This cell carries the front lenses of a night vision monocular and screws in and out to focus, 1.1 mm back and 0.9 mm forward of its middle setting. Sizes run from the housing's front rim, at that setting. The housing has an M30 x 2 thread from 22.6 to 9.8 mm behind the rim, then a smooth 30.65 mm bore up to it. The rear lens, 21 mm across with 19.6 clear, seats 17.9 behind; 21 mm glass and spacers reach 2.8 ahead, 24 mm ones lie from 4.2 to 10 ahead, and the front crown stands at 12.2. A focus ring with a 32 mm bore grips the barrel from 1.7 to 6 mm ahead. The joint must hold dry nitrogen and keep its setting by friction. Hands push with 50 N; −30 to +50 °C; 4,000 a year.

Lens seats, thread and seal must share one axis, so the barrel is turned from 6061 aluminium and anodised black against stray light.

Inside, the lenses stack from the front against a rear shoulder 1.1 mm thick. The bores are 21.04 and 24.04 mm, 0.04 over the glass, and an M27 x 0.5 thread takes a retaining ring.

Outside, 7 mm of M30 x 2 thread does the focusing. A land of 30.57 mm guides the barrel in the housing's bore. Its groove, 28 mm across and 2 wide, holds a 1.5 mm O-ring in a gap of (30.65 − 28)/2 = 1.33 mm. That 12% squeeze seals, and its drag holds the focus.

Between thread, land and hub the outside is cut down to 23.4 mm to save mass, leaving a 1.2 mm wall. The 36 mm head gives the focus ring a shoulder and stands 5.8 mm ahead of the front lens, to shield it. Three fine grooves in the mouth catch glare.

The model, in OpenSCAD:

```openscad
// Objective barrel. z runs forward from its rear end, which lies 19 mm behind the housing's front rim at the middle setting.
// Only TUBE_Z, OBJECTIVE_Z and BARREL_Z count from the binocular's own origin, 89 mm behind that rim.

$fn = 96;

PLAY = 0.05;
COATED = 0.08;
FOCUS_SET = 0.9;  // objectives, from infinity
TUBE_L = 31;
TUBE_Z = 35;
FACE_DEEP = 0.75;
CELL_GLAND_W = 2;
GLAND = 28;
SEAL_BORE = 30.65;
LAND = SEAL_BORE - COATED;
FOCUS_M = 30;
LENS_PLAY = 0.04;
RING_M = 27;
OBJECTIVE = [  // double Gauss, f/1.2, for 680 to 870 nm; rms spot 0.01 mm in the middle, 0.035 at the edge
    [29.4, 3.1, 24, 24, "N-SF66"], [161, 0.3, 22.4],
    [12.7, 5.9, 20.2, 20.2, "N-LASF44"], [1100, 1.2, 20.2, 21, "N-SF66"], [8.4, 5.2, 13],
    [-19, 1.2, 13, 21, "N-SF10"], [11.3, 5.2, 15.5, 15.5, "N-LASF44"], [-23.3, 2.6, 15.5],
    [18.3, 4.8, 21, 21, "N-SF57"], [94, 5.5, 19.6]
];
FRONT_D = 24;
INNER_D = 21;

// Height of a lens's crown over its circle of diameter d.
function sag(radius, d) = radius * (1 - sqrt(1 - pow(d / 2 / radius, 2)));

// How far surface k lies behind the first crown, at diameter d.
function depth(surfaces, k, d = 0) =
    (k > 0 ? surfaces[k - 1][1] + depth(surfaces, k - 1) : 0)
    + (d > 0 ? sag(surfaces[k][0], min(d, surfaces[k][2])) : 0);

OBJECTIVE_Z = TUBE_Z + TUBE_L - FACE_DEEP + depth(OBJECTIVE, len(OBJECTIVE)) + FOCUS_SET;  // outer crowns
BARREL_Z = 70;
BARREL_L = 37;
BARREL_D = 36;
BARREL_FRONT = 25;
HUB_BORE = 32;
HUB_Z = 20.8;
BARREL_THREAD = 7;
BARREL_LAND = 11.5;
BARREL_SEAL = 13;
BARREL_LAND_END = 16.5;
BARREL_WAIST = 23.4;
BARREL_SEAT = OBJECTIVE_Z - depth(OBJECTIVE, 9, INNER_D) - BARREL_Z;
BARREL_CELL = 22.6;
BARREL_NUT = 29.2;
BARREL_STEP = 31.5;
MOUTH = 30.2;

// Profiles as [diameter, z]
BARREL = [
    [FOCUS_M - 2.6, 0], [FOCUS_M, 1.3], [FOCUS_M, BARREL_LAND], [LAND, BARREL_LAND],
    [LAND, HUB_Z], [HUB_BORE - PLAY, HUB_Z + 0.4],
    [HUB_BORE - PLAY, BARREL_FRONT], [BARREL_D, BARREL_FRONT],
    [BARREL_D, BARREL_L - 1.3], [BARREL_D - 3, BARREL_L]
];
BARREL_IN = [
    [OBJECTIVE[9][2], 0], [OBJECTIVE[9][2], BARREL_SEAT],
    [INNER_D + LENS_PLAY, BARREL_SEAT], [INNER_D + LENS_PLAY, BARREL_CELL],
    [FRONT_D + LENS_PLAY, BARREL_CELL], [FRONT_D + LENS_PLAY, BARREL_NUT - 1],
    [RING_M, BARREL_NUT - 1], [RING_M, BARREL_STEP],
    [RING_M + 1, BARREL_STEP], [RING_M + 1, BARREL_STEP + 1],
    [MOUTH, BARREL_STEP + 1], [MOUTH, BARREL_L]
];

// Grooves as [diameter of the floor, start, end]
BARREL_GROOVES = [
    [BARREL_WAIST, BARREL_THREAD, BARREL_LAND],
    [GLAND, BARREL_SEAL, BARREL_SEAL + CELL_GLAND_W],
    [BARREL_WAIST, BARREL_LAND_END, HUB_Z]
];
BARREL_RELIEFS = [[RING_M + 0.2, BARREL_NUT - 1, BARREL_NUT]];
GLARE_GROOVES = [for (z = [34.4, 35.2, 36]) [MOUTH + 0.5, z, z + 0.4]];

module barrel_profile() {
    outline = concat(BARREL, [for (i = [len(BARREL_IN) - 1 : -1 : 0]) BARREL_IN[i]]);
    difference() {
        polygon([for (p = outline) [p[0] / 2, p[1]]]);
        for (g = BARREL_GROOVES)
            translate([g[0] / 2, g[1]])
                square([(BARREL_D - g[0]) / 2, g[2] - g[1]]);
        for (g = concat(BARREL_RELIEFS, GLARE_GROOVES))
            translate([0, g[1]])
                square([g[0] / 2, g[2] - g[1]]);
    }
}

rotate_extrude()
    barrel_profile();
```
